Near the wrist of a robot's fixed forearm, an upper and a lower ABS cover have to be held round a steel tube. Zero is the tube's axis; the part stands square to it.

The tube is 19.05 mm square, with a 4 mm hole straight down through both walls for a 3.5 x 32 mm tapping screw, driven from below. The covers are 3 mm thick and nearly round here: 37 mm to each side and 36 mm up and down on the outside, tapering towards the hand. The upper cover is lowered over the tube with this part fixed in it. The lower one is removable, and has 4 mm holes 21 mm to either side, 31 mm below zero, for 3.5 x 13 mm screws.

It carries only the covers and a guest's grip on the arm. Yearly need: 300.

The space between tube and covers is small, so a plain plate with one slot is enough. It is routed from 8 mm ABS, which bonds to the upper cover and takes tapping screws in its edge. A laser would melt and char so thick an edge, and ABS gives off poisonous fumes under it, hydrogen cyanide among them. A 4 mm cutter leaves a 2 mm radius in the slot's two corners, which clears the tube's own 2.5 mm corners.

The outline follows the covers' inside with 0.15 mm left for adhesive. Because the forearm tapers, it is drawn to the smallest section within the plate's thickness, so the square-cut edge goes in without jamming.

The slot is 19.45 mm wide and open below, so cover and plate drop over the tube together. About 23 mm of solid plate remains above the tube. The long screw passes through both walls and has about 13 mm left to bite there, in a 2.8 mm pilot hole that runs 14 mm deep.

Two horns beside the slot take the lower cover's screws. Their pilot holes are square to the cover, so that the heads sit flat.

The part in build123d (millimetres):

```python
"""Wrist former."""

import math
from bisect import bisect
from functools import cache
from build123d import *

SIDES = LEFT, RIGHT = (-1, 1)  # along x
FRONT, BACK = -1, 1  # along y
CUT = Mode.SUBTRACT
POST = 31.75
ARM = 19.05
TUBE_WALL = 1.5
TAPPING_PILOT = 2.8
WALL = 3
BOND = 0.15
DRAFT = math.tan(math.radians(2))
QUARTER = 10
SHIN = ((220, 66, 66, 66, 2.3), (258, 68.5, 68, 68, 2.3), (310, 74, 71, 71, 2.3), (380, 77, 73, 73, 2.3), (440, 75, 72, 72, 2.3),
        (480, 71, 70, 70, 2.3), (505, 67, 67, 67, 2.3), (524, 63, 64, 64, 2.3), (548, 60, 61, 61, 2.3))
THIGH = ((508, 68, 69, 69, 2.3), (545, 70, 72, 72, 2.3), (600, 75, 78, 78, 2.3), (650, 80, 84, 84, 2.3), (705, 84, 88, 88, 2.3),
         (760, 84, 91, 91, 2.3), (820, 80, 89, 89, 2.3), (852, 77, 86, 86, 2.3))
PELVIS = ((717, 30, 50, 50, 3), (724, 42, 76, 76, 3), (745, 47, 94, 94, 3.2), (790, 55, 101, 101, 3.2), (832, 72, 102, 102, 3.2),
          (858, 104, 102, 102, 3), (872, 134, 102, 102, 2.8), (884, 147, 102, 102, 2.8), (898, 151, 102, 102, 2.8), (916, 152, 102, 102, 2.8))
TORSO = ((868, 157, 107, 107, 2.8), (930, 157, 107, 106, 2.8), (985, 158, 112, 105, 2.8), (1040, 163, 121, 106, 2.9), (1100, 173, 128, 109, 3),
         (1160, 177, 128, 110, 3.2), (1208, 177, 119, 105, 3.2), (1236, 171, 106, 96, 3), (1256, 149, 90, 84, 2.7), (1273, 110, 75, 71, 2.3), (1283, 62, 62, 62, 2))
HEAD = ((1325, 61, 61, 61, 2), (1337, 80, 78, 74, 2.6), (1352, 99, 89, 86, 3.5), (1372, 108, 94, 96, 4), (1400, 111, 96, 103, 4.2), (1440, 112, 97, 106, 4.2),
        (1480, 111, 95, 103, 4), (1508, 107, 90, 96, 3.6), (1526, 97, 80, 84, 3), (1539, 76, 62, 64, 2.6), (1547, 30, 22, 22, 2.3))
UPPER_ARM = ((900, 38, 38, 38, 2), (1010, 38, 38, 38, 2), (1120, 38, 38, 38, 2))
FOREARM = ((-36, 11, 9, 9, 2.4), (-30, 21, 20, 20, 2.6), (-17, 25, 31, 31, 2.8), (2, 25.5, 36, 36, 2.8), (30, 26, 38, 38, 2.8), (55, 33, 39, 39, 2.5),
           (88, 39, 39, 39, 2.2), (130, 38, 37, 37, 2.2), (175, 32, 32, 32, 2.1), (218, 27, 27, 27, 2))  # from the elbow; front is its top
CALF_FLAT, CALF_FLAT_Z = 2.6, 388  # oval flats at 45 degrees
EAR_Z = 1436
FORMER_T, FORMER_BAND, FORMER_BAR, FORMER_FINGER, FORMER_PLAY = 8, 14, 17, 12, 0.2
FORMERS = {"Ankle": (SHIN, 356, POST, 22), "Calf": (SHIN, 430, POST, 22), "Knee": (THIGH, 548, POST, 23), "Thigh": (THIGH, 684, POST, 21),
           "Pelvis": (PELVIS, 828, POST, 26), "Waist": (TORSO, 908, POST, 46), "Chest": (TORSO, 1140, POST, 57), "Head": (HEAD, EAR_Z, POST, 73),
           "Upper arm": (UPPER_ARM, 1012, ARM, 35), "Elbow": (FOREARM, 92, ARM, 35), "Wrist": (FOREARM, 140, ARM, 35)}
DISPLAY = (174, 136, 6)
DISPLAY_Y = -63
BRACKET_Y = DISPLAY_Y + DISPLAY[2]


@cache
def flowing(rows):
    """The rows every half millimetre, on curves that pass through them and never overshoot."""
    steps = [math.hypot(b[0] - a[0], max(abs(v - u) for u, v in zip(a[1:4], b[1:4]))) for a, b in zip(rows, rows[1:])]
    rates = [[(v - u) / h for u, v in zip(a, b)] for a, b, h in zip(rows, rows[1:], steps)]
    slopes = [rates[0], *([2 * p * q / (p + q) if p * q > 0 else 0 for p, q in zip(a, b)] for a, b in zip(rates, rates[1:])), rates[-1]]
    fine = []
    for k, h in enumerate(steps):
        for t in (i / round(2 * h) for i in range(round(2 * h))):
            fine.append([(1 + 2 * t) * (1 - t) ** 2 * a + t * (1 - t) ** 2 * h * p + t * t * (3 - 2 * t) * b + t * t * (t - 1) * h * q
                         for a, b, p, q in zip(rows[k], rows[k + 1], slopes[k], slopes[k + 1])])
    return fine + [list(rows[-1])]


def row_at(rows, z):
    fine = flowing(rows)
    k = min(max(bisect([r[0] for r in fine], z), 1), len(fine) - 1)
    return [u + (v - u) * (z - fine[k - 1][0]) / (fine[k][0] - fine[k - 1][0]) for u, v in zip(fine[k - 1], fine[k])]


def spot(row, side, angle):
    """A point of a section, angle degrees from the middle of its front or back, and the outward direction there."""
    a, b, n = row[1], row[2 if side == FRONT else 3], row[4]
    s, c = abs(math.sin(math.radians(angle))), abs(math.cos(math.radians(angle)))
    u, v = (w * (s ** n + c ** n) ** (-1 / n) for w in (s, c))
    half = a - DRAFT * b * v
    out = Vector(math.copysign(b * u ** (n - 1), angle), side * (half * v ** (n - 1) + DRAFT * b * u ** n)).normalized()
    return Vector(math.copysign(half * u, angle), side * b * v, row[0]), out


def outline(rows, z, side, inset=0.0):
    """Half a section at height z, from seam to seam, of the surface that lies inset under the skin."""
    near = [(r, math.sqrt(inset ** 2 - (r[0] - z) ** 2)) for r in flowing(rows) if abs(r[0] - z) < inset]
    row, points = row_at(rows, z), []
    for k in range(QUARTER, -1, -1):
        at, out = spot(row, side, 90 * k / QUARTER)
        sink = max([inset] + [reach + (at - spot(r, side, 90 * k / QUARTER)[0]).dot(out) for r, reach in near])
        points.append(at - (Vector(sink / out.X, 0) if k == QUARTER else out * sink))
    return points + [Vector(-p.X, p.Y, z) for p in points[-2::-1]]


def seat(rows, side, angle, z, proud=0.1):
    """Where a screw or plug sits on a skin, square to it."""
    at, out = spot(row_at(rows, z), side, angle)
    climb = spot(row_at(rows, z + 1), side, angle)[0] - spot(row_at(rows, z - 1), side, angle)[0]
    normal = Vector(out.X, out.Y, -climb.dot(out) / climb.Z).normalized()
    return facing(at + normal * proud, normal)


def section(rows, z, inset, thickness=0.0):
    """The largest face that a plate of that thickness can have at height z, inset under the skin."""
    points = []
    for side in (FRONT, BACK):
        low, high = (outline(rows, z + way * thickness / 2, side, inset) for way in (-1, 1))
        points += [min(Vector(p.X, p.Y), Vector(q.X, q.Y), key=abs) for p, q in zip(low, high)][::side][:-1]
    return Face(Wire([Edge.make_spline(points, periodic=True)]))


def facing(at, way):
    return Plane(at, z_dir=way).location


def block(x, y, z):
    """A box between two values on each axis."""
    return Solid.make_box(*(abs(b - a) for a, b in (x, y, z)), Plane((min(x), min(y), min(z))))


def spun(profile):
    """The face that a round piece is revolved from, as (diameter, height) corners."""
    return Plane.XZ * Face(Wire.make_polygon([(d / 2, z) for d, z in profile]))


def bores(places, d, depth=None):
    """Through holes in a wall, or pilot holes with a drill's point, at the seats of their screws."""
    profile = [(0, 6), (d, 6), (d, -depth), (0, -depth - 0.3 * d)] if depth else [(0, 8), (d, 8), (d, -12), (0, -12)]
    return [place * Solid.revolve(spun(profile), 360, Axis.Z) for place in places]


def shell_seats(name, side=BACK):
    rows, z, _, angle = FORMERS[name]
    return [seat(rows, side, way * angle, z, 0.24 if rows == HEAD else 0.1) for way in SIDES]


def grip(tube):
    """What a former's screw passes through: the whole of an arm tube, or the front wall of a post, which it enters by a hole behind."""
    return TUBE_WALL if tube == POST else tube


def frame_seat(name):
    _, z, tube, _ = FORMERS[name]
    return facing((0, grip(tube) - tube / 2, z), (0, 1, 0))


def calf_flats(inset=0.0):
    """What is pared off the four diagonals of a calf."""
    places = [spot(row_at(SHIN, CALF_FLAT_Z), side, way * 45) for side in (FRONT, BACK) for way in SIDES]
    return [facing(at - out * (CALF_FLAT + inset), out) * block((-200, 200), (-200, 200), (0, 30)) for at, out in places]


def former_seats(name):
    """The screws that go into a former's edge, each with the depth of its pilot hole."""
    seats = shell_seats(name) + (shell_seats(name, FRONT) if name == "Head" else [])
    return [(place, 14) for place in seats] + [(frame_seat(name), grip(FORMERS[name][2]) + 14)]


@cache
def make_former(name):
    """Bonded into a front half; its slot slides over the tube, and the back half is screwed to its horns."""
    rows, z, tube, _ = FORMERS[name]
    slot, bar = tube / 2 + FORMER_PLAY, -tube / 2 - FORMER_BAR
    with BuildSketch() as windows:
        if tube == POST:
            add(section(rows, z, WALL + FORMER_BAND))
            with Locations((0, bar)):
                Rectangle(600, FORMER_BAR, align=(Align.CENTER, Align.MIN), mode=CUT)
                Rectangle(2 * (slot + FORMER_FINGER), 300 if rows in (SHIN, THIGH, PELVIS) else FORMER_BAR + tube, align=(Align.CENTER, Align.MIN), mode=CUT)
            Rectangle(FORMER_FINGER, 600, mode=CUT)
        with Locations((0, -tube / 2)):
            Rectangle(2 * slot, 300, align=(Align.CENTER, Align.MIN))
        if rows in (TORSO, HEAD):  # open behind, for the tablet and the leads
            with Locations((0, tube / 2)):
                Rectangle(2 * abs(shell_seats(name)[0].position.X) - 36, 300, align=(Align.CENTER, Align.MIN))
        if rows == HEAD:  # open in front, for the display
            with Locations((0, BRACKET_Y + 8)):
                Rectangle(600, 300, align=(Align.CENTER, Align.MAX))
    with BuildPart() as former:
        with BuildSketch(Plane.XY.offset(z - FORMER_T / 2)):
            add(section(rows, z, WALL + BOND, FORMER_T))
            add(windows.sketch, mode=CUT)
        extrude(amount=FORMER_T)
        if rows == SHIN:
            add(calf_flats(WALL + BOND), mode=CUT)
        for place, depth in former_seats(name):
            add(bores([place], TAPPING_PILOT, depth), mode=CUT)
    return former.part


result = make_former('Wrist')
```
